High on the back of an indoor robot, an opening of 148 x 130 mm lets staff reach plugs and screws by hand. This cover closes it, and also lets out the warm air and battery gas that rise inside the body, while keeping fingers out. The opening is centred in a flat, upright seat of 220 x 200 mm in a 4 mm plastic wall. Four M4 threads lie on a rectangle 120 mm wide and 148 mm high about the same centre. It carries no load beyond a hand leaning on it, is taken off a few times a year, and is in plain sight. Yearly number: 150.

A flat cover with holes is a laser job. I take 1.9 mm aluminium 5052: stiff enough for a leaning hand over 148 mm, and free of rust where paint gets chipped. Tumbling breaks the edges before powder coating, since people handle it.

At 168 x 164 mm it overlaps the opening by 10 mm at the sides and 17 mm above and below, where the screws sit, and stays on the flat seat. The corners have a 10 mm radius, and 4.5 mm holes take the M4 screws. Warm air collects at the top, so the eleven upright slots lie there, centred 48 mm above the middle and wholly within the opening. Each is 24 x 4 mm, too narrow for a finger, with 6 mm bars between. Together they leave about 1,000 mm² free.

The model, in build123d:

```python
"""Vent panel."""

from build123d import *

def grid(dx, dy, x=0, y=0):
    return [(x + i * dx / 2, y + j * dy / 2) for j in (-1, 1) for i in (-1, 1)]


CLEAR = {3: 3.4, 4: 4.5, 5: 5.5, 10: 10.5}  # clearance holes, ISO 273
VENT_PANEL_SCREWS = grid(120, 148)
ALU_T = 1.9


def flat(size, radius, thick, *groups):
    with BuildPart() as plate:
        with BuildSketch():
            RectangleRounded(*size, radius)
            for d, places in groups:
                with Locations(*places):
                    Circle(d / 2, mode=Mode.SUBTRACT)
        extrude(amount=thick)
    return plate.part


VENT_PANEL = (168, 164)
VENT, VENTS = (24, 4), [(10 * k, 48) for k in range(-5, 6)]  # air comes in at the bottom of the robot's body and leaves here

plate = flat(VENT_PANEL, 10, ALU_T, (CLEAR[4], VENT_PANEL_SCREWS))
with BuildPart() as panel:
    add(plate)
    with BuildSketch():
        with Locations(*VENTS):
            SlotOverall(*VENT, rotation=90)
    extrude(amount=ALU_T, mode=Mode.SUBTRACT)

result = panel.part
```
